Up to three sausages, 28 mm across and 110 mm long, fry in this pan. It rocks 15° to brown them and tips 120° sideways to roll them out.

- It lies on a flat heating plate, 84 mm wide and 131 mm long, which turns with it. The plate's top is 11 mm below the tipping axis, which runs lengthwise over its middle.
- The plate has two 4.5 mm through holes, 25 mm either side of the middle and 4.5 mm from the front edge. It is 10 mm thick there.
- Feed wheels pass 58 mm from the tipping axis. Ahead of the plate's front edge there are 10 mm of room.
- Surface temperature 220 °C.
- The pan must come off for washing without tools, and has no electric part.
- Quantity: one a year.

Even browning over a heater narrower than the pan calls for a metal that spreads heat, so the pan is aluminium. For one piece a casting pattern can't pay; it is milled from 6061 flat bar and coated with PTFE, which stands 220 °C.

Inside it is 94 by 119 mm. Three 28 mm sausages take 84 mm side by side and keep room to roll. Floor and three walls are 3 mm. The walls stand 22 mm over the floor, enough to hold sausages at 15° and low enough to let them roll out when tipped.

The rim's corner is √(50² + 14²) = 52 mm from the axis, 6 mm inside the wheels' limit.

The front wall is 9 mm thick for the fastening: two M4 threads, 8 mm deep from below, take thumb screws through the heating plate. They lie outside the cooking area, so no hole reaches the food. The four upright inside corners have a 10 mm radius for the cutter and the sponge. Where the floor meets the walls, fat would lodge in a sharp corner, out of the sponge's reach, so there the radius is 3 mm, milled with a corner-radius cutter. It takes no room from the sausages: their own radius is 14 mm, and the floor stays flat over 119 − 2 × 3 = 113 mm of length for their 110 mm.

The model, in CadQuery:

```python
"""Frying pan. Has no electric part: two thumb screws hold it on its hotplate, and it comes off for washing.

z runs forward along the tipping axis, from 8 mm behind the heating plate's rear edge; y points up.
"""

import cadquery as cq

PITCH = {3: 0.5, 4: 0.7, 5: 0.5, 12: 1.5}  # by thread diameter; the pan uses M4 only
PAN_W = 100
PAN_Z0 = 8
PAN_L = 131
PAN_LOW = 11
PAN_RIM = 14
PAN_WALL = 3
PAN_FRONT = 9
PAN_CORNER = 10
PAN_FLOOR_R = 3  # where the floor meets the walls


def tapped(work, places, d, depth):
    """Blind threads; the core is drilled two pitches deeper."""
    return (
        work.pushPoints(places).hole(d, depth)
        .pushPoints(places).hole(d - PITCH[d], depth + 2 * PITCH[d])
    )


PAN_SEATS = [(x, PAN_Z0 + PAN_L - PAN_FRONT / 2) for x in (-25, 25)]

hollow = (
    cq.Workplane("XY")
    .box(
        PAN_W - 2 * PAN_WALL,
        PAN_RIM + PAN_LOW - PAN_WALL,
        PAN_L - PAN_WALL - PAN_FRONT,
        centered=(True, False, False),
    )
    .translate((0, PAN_WALL - PAN_LOW, PAN_Z0 + PAN_WALL))
    .edges("|Y").fillet(PAN_CORNER)
    .faces("<Y").edges().fillet(PAN_FLOOR_R)  # the edges round the floor
)

pan = (
    cq.Workplane("XY")
    .box(PAN_W, PAN_LOW + PAN_RIM, PAN_L, centered=(True, False, False))
    .translate((0, -PAN_LOW, PAN_Z0))
    .cut(hollow)
)
underside = cq.Workplane("XZ", origin=(0, -PAN_LOW, 0))
pan = tapped(pan.copyWorkplane(underside), PAN_SEATS, 4, 8)

result = pan
```
